One gear serves two places in a hand spinner: as a planet, and as a loose flywheel weight at the arm tips, so it should be heavy for its size. It turns on a ball bearing, 12.7 mm outside and 4.762 mm wide, whose outer ring is solid only beyond 11.4 mm diameter. As a planet it meshes at 21 mm centres with a 12-tooth sun (module 1.75, 25 degrees, 2.5 mm wide) and with a 36-tooth ring whose roots lie 12.3 mm from the gear's axis. At the tips, another part passes 12.4 mm from that axis. The nearest plates stand 3.38 mm from the bearing's mid-plane, on both sides of a planet. Loads are light, hands are damp, and 16,000 are needed yearly.

Weight, free cutting and resistance to rust all point to brass C360. The blank is turned from bar and the teeth are hobbed.

Twelve teeth match the sun at 21 mm centres. The tips are cut to 23.8 mm, which leaves about 0.4 mm to the ring's roots and 0.5 mm to the passing part. The teeth are 2.5 mm wide, with 0.08 mm taken off each for play.

The bearing needs more length than the teeth, so a 15 mm hub extends both ways. It lies below the 16.6 mm root circle, so the hob runs out freely.

The 12.685 mm seat is a light press fit, 4.58 mm deep, and ends at a 0.5 mm shoulder bored to 11.5 mm, which stops the outer ring without touching the shield. On a planet, that end of the hub clears its plate by 0.5 mm, the other by 1.2 mm.

CAD program (CadQuery, mm):

```python
"""Gear. A tip gear or planet. Its bearing goes in from the top, down to the shoulder."""

from math import acos, cos, degrees, hypot, pi, radians, sin, tan
import cadquery as cq

bearing_d = 12.7
bearing_w = 4.762
seat_d = bearing_d - 0.015  # the middle of N6: a light press fit on the R188
module = 1.75
pressure_angle = 25
teeth = 12
backlash = 0.08
gear_d, gear_w, hub_d, hub_z = 23.8, 2.5, 15, 2.2
shoulder_bore, shoulder_t = 11.5, 0.5  # stops the bearing's outer ring
root_fillet = 0.8  # left by the hob
lead_in = 0.2
shoulder_z = bearing_w / 2 + shoulder_t

pitch_r = module * teeth / 2
base_r, root_r = pitch_r * cos(radians(pressure_angle)), pitch_r - 1.25 * module


def polar(r, angle):
    return r * cos(radians(angle)), r * sin(radians(angle))


def flank(count, thickness, r):
    """The angle at radius r on the flank of a tooth along +X: involute, and radial below the base circle."""
    pitch_r, alpha = module * count / 2, radians(pressure_angle)
    roll = acos(min(pitch_r * cos(alpha) / r, 1))
    return degrees(thickness / 2 / pitch_r + tan(alpha) - alpha - tan(roll) + roll)


def gear_outline(tip_d):
    tip_r, step = tip_d / 2, 360 / teeth
    base, pitch, tip = (flank(teeth, pi * module / 2 - backlash, r) for r in (base_r, pitch_r, tip_r))
    outline = cq.Workplane("XY", origin=(0, 0, -gear_w / 2)).moveTo(*polar(root_r, -base))
    for i in range(teeth):
        a = i * step
        outline = (
            outline.lineTo(*polar(base_r, a - base))
            .threePointArc(polar(pitch_r, a - pitch), polar(tip_r, a - tip))
            .threePointArc(polar(tip_r, a), polar(tip_r, a + tip))
            .threePointArc(polar(pitch_r, a + pitch), polar(base_r, a + base))
            .lineTo(*polar(root_r, a + base))
            .threePointArc(polar(root_r, a + step / 2), polar(root_r, a + step - base))
        )
    return outline.close()


gear = (
    gear_outline(gear_d)
    .extrude(gear_w)
    .edges("|Z")
    .filter(lambda e: abs(hypot(e.Center().x, e.Center().y) - root_r) < 0.01)
    .fillet(root_fillet)
)
hub = cq.Workplane("XY", origin=(0, 0, hub_z)).circle(hub_d / 2).extrude(-hub_z - shoulder_z)

result = (
    gear.union(hub)
    .faces(">Z")
    .workplane(origin=(0, 0, hub_z))
    .cboreHole(shoulder_bore, seat_d, hub_z + bearing_w / 2)
    .faces("<Z or >Z")
    .edges()
    .chamfer(lead_in)
)
```
